Wires come up out of an electric cylinder's flat top and have to leave forward as a round lead. Please design the housing that makes this turn and keeps water out, IP65.

The origin is the centre of an 8 mm wire hole in the top. Two blind M2.5 holes lie 11.2 mm to either side, across the cylinder, and take 3 mm of screw. The flat is 38 mm wide, and 22 mm along the cylinder are free. A flat gasket, 0.8 mm thick when pressed, goes between. The lead is 6 mm thick and comes with a rubber grommet for an 8 mm hole in a 2.5 mm wall. A cable tie behind the grommet and poured resin must hold the lead against pull, so leave room for both. The metal can be touched and must be earthed through its screws. Each cylinder has two, so 1,000 a year.

I mill the block from 6061-T6, 30 x 20 x 13 mm: a solid piece with one pocket from below, done without a mould.

The pocket is 14 x 15 mm and 11.5 deep, which leaves a 1.5 mm roof. It holds the wires' bend, the tie's head and the resin. Its front wall is 2.5 mm, as the grommet's groove needs, with an 8 mm hole 6 mm above the base. Two millimetres of metal remain under the hole, so the gasket has an unbroken rim.

The side walls are 8 mm thick, because the screws pass through them outside the pocket and no water reaches the wires along a thread. The counterbores are 5 mm wide and 5.5 deep. They sink the heads, and a washer in them can bite into bare metal for earth.

The upper edges have a 1 mm chamfer. The outside is black anodised.

CAD program (FreeCAD, mm):

```python
"""Outlet block. The lead leaves through its +y wall.
z = 0 is the block's base, on the pressed gasket, 0.8 mm above the cylinder's top."""

import FreeCAD as App
import Part
from FreeCAD import Vector

block_screws = ((-11.2, 0), (11.2, 0))
OUTLET_W, OUTLET_L, OUTLET_H, OUTLET_R, OUTLET_EDGE = 30, 20, 13, 2.5, 1
OUTLET_POCKET, OUTLET_POCKET_R, LEAD_HOLE, LEAD_Z = (14, 15, 11.5), 2.2, 8, 6
CLEAR = {2.5: 2.9, 3: 3.4, 4: 4.5, 5: 5.5}  # ISO 273 holes
COUNTERBORE = {2.5: (5, 5.5), 3: (6, 3.3)}  # ISO 4762 heads


def rounded_box(w, l, h, r):
    """A box centred on the z axis, standing on z = 0, with rounded upright edges."""
    box = Part.makeBox(w, l, h, Vector(-w / 2, -l / 2, 0))
    return box.makeFillet(r, [e for e in box.Edges if abs(e.CenterOfMass.z - h / 2) < 0.01])


block = rounded_box(OUTLET_W, OUTLET_L, OUTLET_H, OUTLET_R)
block = block.makeChamfer(OUTLET_EDGE, [e for e in block.Edges if e.CenterOfMass.z > OUTLET_H - 0.01])

cuts = [rounded_box(*OUTLET_POCKET, OUTLET_POCKET_R)]
head_d, head_l = COUNTERBORE[2.5]
for x, y in block_screws:
    cuts.append(Part.makeCylinder(CLEAR[2.5] / 2, OUTLET_H + 2, Vector(x, y, -1)))
    cuts.append(Part.makeCylinder(head_d / 2, head_l, Vector(x, y, OUTLET_H - head_l)))
cuts.append(Part.makeCylinder(LEAD_HOLE / 2, OUTLET_L / 2, Vector(0, 0, LEAD_Z), Vector(0, 1, 0)))
for c in cuts:
    block = block.cut(c)

result = block.removeSplitter()
Part.show(result)
```
